A walking plush dog needs 100,000 right hind legs a year, each swinging about 14 degrees either way inside a padded cloth sleeve. Measured from the hip axis and outward from the dog's middle plane, the leg turns on a post that is 12.8 mm thick at x 22 and tapers by half a degree a side to a shoulder at x 33.75, then on a 5 mm spigot to x 38.25, where a screw's flange keeps it on. A drive link, 3.2 mm thick with a 5.25 mm eye, takes hold 15 mm above the axis at x 30.6 to 33.8; a sole, its top 66 mm below the axis and with four lugs 1.3 mm high on it that leave a 2.3 mm groove from side to side between them, is screwed on from below at x 36 with 1.5 mm of cloth trapped above it, and its underside, 70 mm below the axis, may be pushed sideways with 70 N.

The sideways push governs: 70 N × 70 mm = 4.9 N m at the hip. A plain plate would rock on its screw, so a hub 12 mm long takes the moment on the post as a couple of about 410 N. Its bore tapers with the post, which keeps the play near 0.2 mm all along.

Moulded in ABS, the leg is a channel open outward. The plate is 4 mm thick, thinned to a 1.6 mm web in the shank, with 2.4 mm fins that rise to 6.5 mm at the 18 mm wide thigh. Just below the thigh the stress is still about 40 MPa, close to the yield of ABS, so this part must prove itself in a pull test.

A 5 mm journal on the inner face carries the link and takes its screw. The foot is an oval of 28 by 24 mm that spreads the clamping over the cloth. A 2 mm key below it fits the sole's groove, and a 5 mm boss takes the sole's screw.

The model, in CadQuery:

```python
"""Right hind leg. The origin is on the hip axis in the middle of the plate, 36 mm from the dog's middle plane; Y is up, and -Z is outward."""

import math
import cadquery as cq

PLUSH = 1.5
TRACK = 36  # from the middle to each leg
HIP_Z = 70
PAW_FLOOR_Z = 4
DRAFT = 1
PLAY = 0.25
PILOT_D = 1.85
BOSS_D = 5
SCREW_LONG = 8
JOURNAL_D = 5
HIP_POST_D = 13
LEG_THICK = 4
LEG_WIDE = 13
LEG_WEB = 1.6
THIGH_WIDE, THIGH_ENDS, FIN_THICK, FIN_HIGH = 18, (-10, 4), 2.4, (2, 6.5)
LINK_ARM = 15
LINK_THICK = 3.2
HIP_HUB_X, HUB_WALL = 22, 1.7  # each leg bears on its crank pin or hip post by a long hub; the spigot beyond only takes the screw
FOOT, FOOT_THICK, FOOT_BOSS_HIGH = (14, 12), 2.2, 11
SOLE_KEY = (9, 1)


def boss(at, d, z0, z1, plane=cq.Plane.named("XY"), draft=DRAFT / 2):
    """A round boss or cored hole, d across at z0 and drafted toward z1."""
    foot, way, high = plane.toWorldCoords((*at, z0)), plane.zDir * math.copysign(1, z1 - z0), abs(z1 - z0)
    if not draft:
        return cq.Solid.makeCylinder(d / 2, high, foot, way)
    return cq.Solid.makeCone(d / 2, d / 2 - high * math.tan(math.radians(draft)), high, foot, way)


def seat(at, d, z0, z1, plane=cq.Plane.named("XY")):
    """A pin, or a short seat, which has no draft."""
    return boss(at, d, z0, z1, plane, 0)


def pilot(at, mouth, floor, plane=cq.Plane.named("XY")):
    """The hole in which a screw forms its thread."""
    return boss(at, PILOT_D + 0.05, mouth, floor, plane)


def rib(xs, ys, z0, z1, draft=DRAFT / 2):
    """A rib or pocket between two xs and two ys at z0, drafted toward z1."""
    (x0, x1), (y0, y1) = sorted(xs), sorted(ys)
    return (
        cq.Workplane("XY", origin=((x0 + x1) / 2, (y0 + y1) / 2, z0))
        .rect(x1 - x0, y1 - y0)
        .extrude(z1 - z0, taper=draft)
    )


def lead_in(at, d, z, way, size=0.3):
    """The chamfer at the mouth z of a hole that runs on toward `way`."""
    return boss(at, d + 2 * size, z, z + way * (size + 0.01), draft=45)


def about(middle, half):
    return middle - half, middle + half


def both(half_outline):
    """An outline that is the same on both sides of its Y axis, from the points of one side."""
    return [(-x, y) for x, y in half_outline[::-1] if x] + list(half_outline)


def make_left_hind_leg():
    """A left leg about its pivot: a channel that is open outward, with its hub and the pin for the side link on its inner face."""
    top = LINK_ARM
    half, ground = LEG_THICK / 2, PAW_FLOOR_Z - HIP_Z
    instep, pin = ground + PLUSH + FOOT_THICK, (0, LINK_ARM)
    pin_end = -half - LINK_THICK - 2 * PLAY
    pivot, hub_bore, mouth = (0, 0), HIP_POST_D, HIP_HUB_X - TRACK
    up = cq.Plane(origin=(0, 0, 0), xDir=(1, 0, 0), normal=(0, 1, 0))

    sole = (
        cq.Workplane(cq.Plane(origin=(0, ground, 0), xDir=(1, 0, 0), normal=(0, 1, 0)))
        .ellipse(*FOOT)
        .extrude(2 * FOOT_THICK)
    )
    foot = (
        rib(about(0, FOOT[0]), (ground + PLUSH, instep), 0, FOOT[1])
        .union(rib(about(0, FOOT[0]), (ground + PLUSH, instep), 0, -FOOT[1]))
        .intersect(sole)
    )

    edge = [(LEG_WIDE / 2, instep - 1), *((THIGH_WIDE / 2, y) for y in THIGH_ENDS), (LEG_WIDE / 2, top)]
    # the channel between the fins is widest at its open side
    channel = (
        cq.Workplane("XY", origin=(0, 0, half + FIN_HIGH[1]))
        .polyline(both([(x - FIN_THICK, y) for x, y in edge]))
        .close()
        .offset2D(FIN_HIGH[1] * math.tan(math.radians(DRAFT)), "intersection")
        .extrude(-FIN_HIGH[1], taper=DRAFT)
    )
    side = (
        cq.Workplane("YZ", origin=(-THIGH_WIDE, 0, 0))
        .polyline([
            (instep - 0.5, half),
            (top - 2, half),
            *((y, half + FIN_HIGH[1]) for y in THIGH_ENDS[::-1]),
            (instep - 0.5, half + FIN_HIGH[0]),
        ])
        .close()
        .extrude(2 * THIGH_WIDE)
    )
    fins = (
        cq.Workplane("XY", origin=(0, 0, half))
        .polyline(both(edge))
        .close()
        .extrude(FIN_HIGH[1], taper=DRAFT)
        .cut(channel)
        .intersect(side)
    )

    frame = (
        cq.Workplane("XY", origin=(0, 0, -half))
        .polyline(both(edge))
        .threePointArc((0, top + LEG_WIDE / 2), (-LEG_WIDE / 2, top))
        .close()
        .extrude(LEG_THICK)
        .union(foot)
        .union(fins)
    )
    for way in (1, -1):
        frame = frame.union(rib(about(0, SOLE_KEY[1]), (ground, instep - 1), 0, way * SOLE_KEY[0]))
    frame = (
        frame.union(seat((0, 0), BOSS_D, ground, ground + FOOT_BOSS_HIGH, up))
        .union(seat(pin, JOURNAL_D, -half, pin_end))
        .union(seat(pin, JOURNAL_D, half, half + 1))
    )
    for way in (1, -1):
        frame = frame.cut(
            rib(
                about(0, LEG_WIDE / 2 - FIN_THICK),
                (ground + FOOT_BOSS_HIGH + 2, -LINK_ARM - 6),
                way * half,
                way * LEG_WEB / 2,
            )
        )
    return (
        frame.union(boss(pivot, hub_bore + 2 * HUB_WALL, -half, mouth))
        .cut(boss(pivot, hub_bore, mouth, -half))
        .cut(lead_in(pivot, hub_bore, mouth, 1))
        .cut(seat(pivot, JOURNAL_D + 2 * PLAY, -half, half))
        .cut(pilot(pin, pin_end, 0))
        .cut(pilot(pin, half + 1, 0))
        .cut(pilot((0, 0), ground, ground + SCREW_LONG, up))
    )


piece = make_left_hind_leg()

result = piece.mirror("XY")
```
